Two of these members form the sides of a sprayer trolley's welded frame. In mm, y rearward from the wheel axle, z up, in the member's own plane:

- Tank: 80 kg when brim-full, between y −554 and −192, floor at z 13. It rests on three 16 mm cross rails at y −502, −385 and −268, z 5.
- Front cross rails, 16 mm, at y −565, z 63, 106 and 388. At z 388 a 12 mm bolt sleeve also passes through along y.
- Castor beam: its saddles fit a 25 mm round near y −454, z 5.
- Axle plate: against an upright at y −156, from z 62 to 151.
- Handle: a 25 mm tube butts on at y 150, z 290.
- Half of the tank's weight falls on each side.
- Outdoors, wetted by disinfectant; 100 a year.

One continuous tube can be front post, sill, rear upright and handle arm, which saves three welded corners. All three bends are 90 degrees in one plane, so the same part serves left and right.

The saddles fix 25 mm outside; the wall is 1.2 mm. Half the tank, 395 N on three rails, is carried between castor beam and axle, 454 mm apart. The largest moment is about 16 N m, at the rear rail. With a section modulus of 510 mm³ that is 32 MPa, leaving ample margin for kerbs in S235.

The bend radius is 50 mm. The front bend then ends at z 55, exactly where the lowest 16 mm rail begins, so every rail lands on straight tube. The post rises to z 554. A 12 mm cross hole takes the bolt sleeve. The tube is powder coated.

CAD program (CadQuery, mm):

```python
"""Side tube."""

import cadquery as cq

TUBE_D = 25
TUBE_WALL = 1.2
TUBE_R = 50
POST_Y = -565
POST_TOP = 554
SILL_Z = 5
UPRIGHT_Y = -156
HANDLE_Z = 290
HANDLE_JOINT = 150
HOOP_Z = (106, 388)
POST_SLEEVE = 12

SIDE_PATH = (
    cq.Workplane("YZ")
    .moveTo(POST_Y, POST_TOP)
    .lineTo(POST_Y, SILL_Z + TUBE_R)
    .tangentArcPoint((POST_Y + TUBE_R, SILL_Z), relative=False)
    .lineTo(UPRIGHT_Y - TUBE_R, SILL_Z)
    .tangentArcPoint((UPRIGHT_Y, SILL_Z + TUBE_R), relative=False)
    .lineTo(UPRIGHT_Y, HANDLE_Z - TUBE_R)
    .tangentArcPoint((UPRIGHT_Y + TUBE_R, HANDLE_Z), relative=False)
    .lineTo(HANDLE_JOINT, HANDLE_Z)
)

tube = (
    cq.Workplane("XY", origin=(0, POST_Y, POST_TOP))
    .circle(TUBE_D / 2)
    .circle(TUBE_D / 2 - TUBE_WALL)
    .sweep(SIDE_PATH)
)

sleeve_hole = (
    cq.Workplane("XZ", origin=(0, POST_Y - TUBE_D, HOOP_Z[1]))
    .circle(POST_SLEEVE / 2)
    .extrude(-2 * TUBE_D)
)

result = tube.cut(sleeve_hole)
```
